Design the bobbin for the coil that feeds a breaker's trip unit. The coil has 500 turns of enamelled wire, 0.39 mm over the enamel, and carries up to 0.15 A at about 28 V.

A steel yoke, 3.5 x 3 mm in section and 58 mm long, slides through the bobbin after winding. Its middle is the datum. The core's legs stand at ±23 mm along it. Across the 3.5 mm side there is room for 7.4 mm from the datum either way. Across the 3 mm side, another winding lies 5.5 mm away in front, and the resin that is later poured over everything ends 6.5 mm behind.

The bobbin must insulate wire from steel and hold the turns while they are wound; after that the resin carries them. It works next to a warm busbar, in air of up to 40 °C. 12,000 a year.

The turns decide the size. A winding length of 40 mm takes about 100 turns a layer, so 500 turns make five layers, some 2 mm high. The flanges stand 2.4 mm above the tube and keep the last layer from slipping off. They are 1 mm thick, which makes the bobbin 42 mm long and leaves 2 mm to each leg of the core.

The bore is 3.7 x 3.2 mm at its middle, 0.1 mm round the yoke, and opens toward both ends with 0.6 degrees of draft. Two slides core it from the ends; one long slide would thin the wall more. The wall is 1 mm at the middle and about 0.8 at the flanges. The tube's edges are rounded, so the wire is not bent over a sharp corner.

It is injection-moulded in glass-filled PBT of class V0, stiff enough for the winding's squeeze on so thin a tube.

The part in CadQuery (millimetres):

```python
"""Supply bobbin.

The yoke's middle, the brief's datum, lies at (0, 29.8, 13.7). The yoke runs along x,
its 3.5 mm side lies along y, and z points to the rear.
"""

import math

import cadquery as cq

DRAFT = 0.6
CORE_AT = 9.2
CORE_T = 3
CORE_YOKE, CORE_YOKE_W = 29.8, 3.5  # the yoke saturates early, which limits the coil's power
SUPPLY_L = 40
SUPPLY_WALL = 1.1
SUPPLY_FLANGE = 3.5


def along_x(x0):
    """A workplane across the yoke's axis."""
    return cq.Workplane("YZ", origin=(x0, CORE_YOKE, CORE_AT + 1.5 * CORE_T))


def round_yoke(build, r):
    """The yoke's section, grown all round."""
    return (
        cq.Sketch()
        .rect(CORE_YOKE_W + 2 * build, CORE_T + 2 * build)
        .vertices()
        .fillet(r)
        .reset()
    )


half = SUPPLY_L / 2
tube = along_x(-half).placeSketch(round_yoke(SUPPLY_WALL, SUPPLY_WALL)).extrude(SUPPLY_L)
flange = along_x(half).placeSketch(round_yoke(SUPPLY_FLANGE, SUPPLY_FLANGE)).extrude(1)

# the bore widens from the middle to both ends
depth = half + 1
mouth = 0.1 + depth * math.tan(math.radians(DRAFT))
bore = (
    along_x(0)
    .placeSketch(
        round_yoke(0.1, 0.1),
        round_yoke(mouth, mouth).moved(cq.Location(cq.Vector(0, 0, depth))),
    )
    .loft()
)

result = (
    tube.union(flange)
    .union(flange.mirror("YZ"))
    .cut(bore)
    .cut(bore.mirror("YZ"))
)
```
